In a walking robot's hip and ankle, two equal servos stand square to each other. This part is the only link between their cases.

Datum: roll axis = z; z = 0 is the roll servo's rear flange; both cases run toward −y.
- Roll servo: M2.5 threads at (±17.3, 4), (±17.3, −18), (±17.3, −40) and (±11, −45.3). Its cover rises to z = 3.5 within x = ±14, from y = −42 forward.
- Pitch servo: axis along x at z = 24.7, flange faces at x = ±17, near flank at z = 4.6. M2.5 threads in those faces at z = 7.4, y = 4, −18 and −40. Raised covers on them start at z = 10.7.
- Leg plates swing outside x = ±24.
- Torque: 6.3 N m about either axis.
- 24 a year.

Two servo faces at right angles, close together, call for a plate with two upright lugs. I mill it in one piece from 6061-T6, so the lugs stand square and stiff at the root.

The plate is a U round the roll servo's cover. It is 2.2 mm thick: with a 2.1 mm screw head on top, 0.3 mm remains under the pitch servo. The lugs stand over four of the roll servo's threads, so its screws use the front pair and the tail pair.

The lugs are 34.2 mm apart, 0.1 mm of play on each side of the servo, with a chamfer to lead it in. They end at z = 10.4, just below the covers. Each is 32 mm long and takes two screws 22 mm apart. Roll torque puts 6,300 / 22 = 286 N on them. If one 2.5 mm lug took it all, its root would see about 90 MPa, a third of yield. The U's arms are weaker: 6.3 N m about the pitch axis pulls each front screw with 64 N, and 16 mm away, at the lug's end, the 6.2 × 2.2 mm arm sees about 200 MPa, still under the yield of 275.

The model, in CadQuery:

```python
"""Coupler. Lies on the roll servo's rear flange, and holds the pitch servo square to it between two lugs"""

import cadquery as cq

CLEAR = {2: 2.2, 2.5: 2.7, 3: 3.2}
FIT, LEAD_IN = 0.1, 0.4  # play on each side of a servo between two cheeks, and the chamfer that leads it in
LARGE = dict(
    half=20.1, tail=48.1, cover=14, cover_end=42,
    flange=17, row=17.3, rows=(4, -18, -40), end=(11, -45.3))
COVER_GAP = 0.3
ROLL_Y = 41.7
COUPLER_T, LUG_T, LUG_Z = 2.2, 2.5, (12, 44)
LUG_X = LARGE["flange"] + FIT


def block(half, y0, y1, height):
    """A block from y0 to y1, centred on x = 0."""
    return cq.Workplane("XY").moveTo(0, (y0 + y1) / 2).rect(2 * half, y1 - y0).extrude(height)


# The servo's M2.5 flange nuts: those of the first row along its sides, and the two at its tail
COUPLER_SCREWS = [
    (s * x, y) for x, y in ((LARGE["row"], LARGE["rows"][0]), LARGE["end"]) for s in (-1, 1)]
LUG_HOLE_Z = ROLL_Y - LARGE["flange"] - LARGE["row"]

high = ROLL_Y - LARGE["flange"] - LARGE["cover"] - COVER_GAP

plate = (
    block(LARGE["half"] + 0.4, -LARGE["tail"] - 0.9, LARGE["rows"][0] + 4, COUPLER_T)
    .edges("|Z and <Y").fillet(3)
    .edges("|Z and >Y").fillet(2)
)

# Clears the servo's raised cover and its horn
cover_window = (
    block(LARGE["cover"] + COVER_GAP, -LARGE["cover_end"] - COVER_GAP, 20, COUPLER_T)
    .edges("|Z").fillet(3)
)
screw_holes = (
    cq.Workplane("XY").pushPoints(COUPLER_SCREWS).circle(CLEAR[2.5] / 2).extrude(COUPLER_T)
)

lug = (
    cq.Workplane("XY")
    .moveTo(LUG_X + LUG_T / 2, -sum(LUG_Z) / 2)
    .rect(LUG_T, LUG_Z[1] - LUG_Z[0])
    .extrude(high)
    .edges("|Z").fillet(0.8)
    .faces(">Z").edges().chamfer(LEAD_IN)
)
lug_holes = (
    cq.Workplane("YZ")
    .pushPoints([(y, LUG_HOLE_Z) for y in LARGE["rows"][1:]])
    .circle(CLEAR[2.5] / 2)
    .extrude(LARGE["half"] + 1, both=True)
)

result = (
    plate.cut(cover_window)
    .cut(screw_holes)
    .union(lug)
    .union(lug.mirror("YZ"))
    .cut(lug_holes)
)
```
